The pin ties a clamping fork to a vise's rail. The operator takes it out and moves it to another hole for each new width of work.

Positions along the pin, in mm from the fork's upper outer face:
- 0 to 5: upper leg, bore 4.9
- 5.1 to 12.6: rail, hole 5.0, with mouths chamfered 0.5 deep above and 0.25 below
- 14.2 to 19.2: lower leg, bore 4.9 as far as 16.0, then tapped M4 x 0.5 right through

What it has to do:
- Carry 4.8 kN across its axis, without loading the thread more than can be helped
- Leave the fork free to swing when tightened
- Turn by fingers or a 3 mm hex key
- Stay within 8 mm above the fork and 1.4 mm below it
- Withstand flushing water

Make 600 a year.

A shoulder screw meets this: a plain shank for the load and a small thread to keep it in. The shank is ground to 4.88 mm. With just 0.02 mm of play in the fork, it takes most of the load off the thread. It is 16.1 mm long, so the shoulder seats at 16.0 and the head stays 0.1 mm clear of the fork.

With the load spread evenly in legs and rail, the bending moment is about 11 N·m. On 11.4 mm³ that is 970 MPa, so I use stainless 420 tempered to about 48 HRC, which yields near 1,300 MPa.

The tail is 3.5 mm long and ends 0.3 mm below the fork. Its first 1.2 mm is a 3.3 mm relief where the threading tool runs out, so the shoulder can screw right home.

The pin is turned from bar. Its head is 13 mm across for the fingers and 4 mm high. A smooth rim would slip in wet fingers, so it gets a fine straight knurl of 0.6 mm pitch, rolled before hardening. The program draws the rim plain and gives the knurl in a comment. The socket and its pilot hole end 1 mm above the shank.

The part in FreeCAD (millimetres):

```python
"""Anchor pin. A plain shank under a wide head, with a smaller thread beyond its shoulder. Origin: under the head."""

import math

import FreeCAD as App
import Part
from FreeCAD import Vector

HOLE_D = 5
KEY = 3  # the ISO 2936 hexagon key that turns the pin
SOCKET = KEY + 0.06  # across flats; within the 3.02 to 3.08 of ISO 4762, bare or plated
LEG = 5
SLOT_W = 9.2
PIN_HEAD_D, PIN_HEAD_H = 13, 4
PIN_BORE, PIN_PLAY = HOLE_D - 0.1, 0.02  # a close, ground fit in the fork keeps the load off the thread
PIN_D, PIN_SOCKET = PIN_BORE - PIN_PLAY, 2.5
PIN_SEAT, PIN_FLOAT = 1.8, 0.1  # the shoulder seats so deep in the lower leg, and the head stays clear
PIN_THREAD = 4
PIN_THREAD_L = 3.5
PIN_NECK_D, PIN_NECK_W = 3.3, 1.2  # the threading tool runs out in it, and stops clear of the shoulder
SHANK_L = PIN_FLOAT + LEG + SLOT_W + PIN_SEAT
PIN_L = SHANK_L + PIN_THREAD_L
PILOT_OVER, CHIP_ROOM = 0.1, 0.5  # a socket's pilot hole is so much wider than the key, and deeper
CHAMFER = 0.5  # on the head and the pin's tip
# The head's rim has a fine straight knurl, 0.6 pitch and PIN_HEAD_D over its crests, and is drawn plain


def hex_socket(top, depth):
    """A hexagon socket with its pilot hole, as a solid to take away."""
    pilot_depth = depth + CHIP_ROOM
    pilot = Part.makeCylinder((KEY + PILOT_OVER) / 2, pilot_depth, Vector(0, 0, top - pilot_depth))
    r = SOCKET / 2 / math.cos(math.pi / 6)
    corners = [Vector(r * math.cos(i * math.pi / 3), r * math.sin(i * math.pi / 3), top) for i in range(6)]
    hexagon = Part.Face(Part.makePolygon([*corners, corners[0]]))
    return hexagon.extrude(Vector(0, 0, -depth)).fuse(pilot)


def head_profile(d, height):
    """Half section of a round head with both edges chamfered, from the axis on top to its underside."""
    r = d / 2
    return [(0, height), (r - CHAMFER, height), (r, height - CHAMFER), (r, CHAMFER), (r - CHAMFER, 0)]


shank, neck, thread = PIN_D / 2, PIN_NECK_D / 2, PIN_THREAD / 2
profile = [*head_profile(PIN_HEAD_D, PIN_HEAD_H), (shank, 0), (shank, -SHANK_L), (neck, -SHANK_L),
           (neck, -SHANK_L - PIN_NECK_W), (thread, -SHANK_L - PIN_NECK_W), (thread, CHAMFER - PIN_L),
           (thread - CHAMFER, -PIN_L), (0, -PIN_L)]
points = [Vector(x, 0, z) for x, z in profile]
section = Part.Face(Part.makePolygon([*points, points[0]]))
pin = section.revolve(Vector(0, 0, 0), Vector(0, 0, 1), 360)
pin = pin.cut(hex_socket(PIN_HEAD_H, PIN_SOCKET))

result = pin
Part.show(result)
```
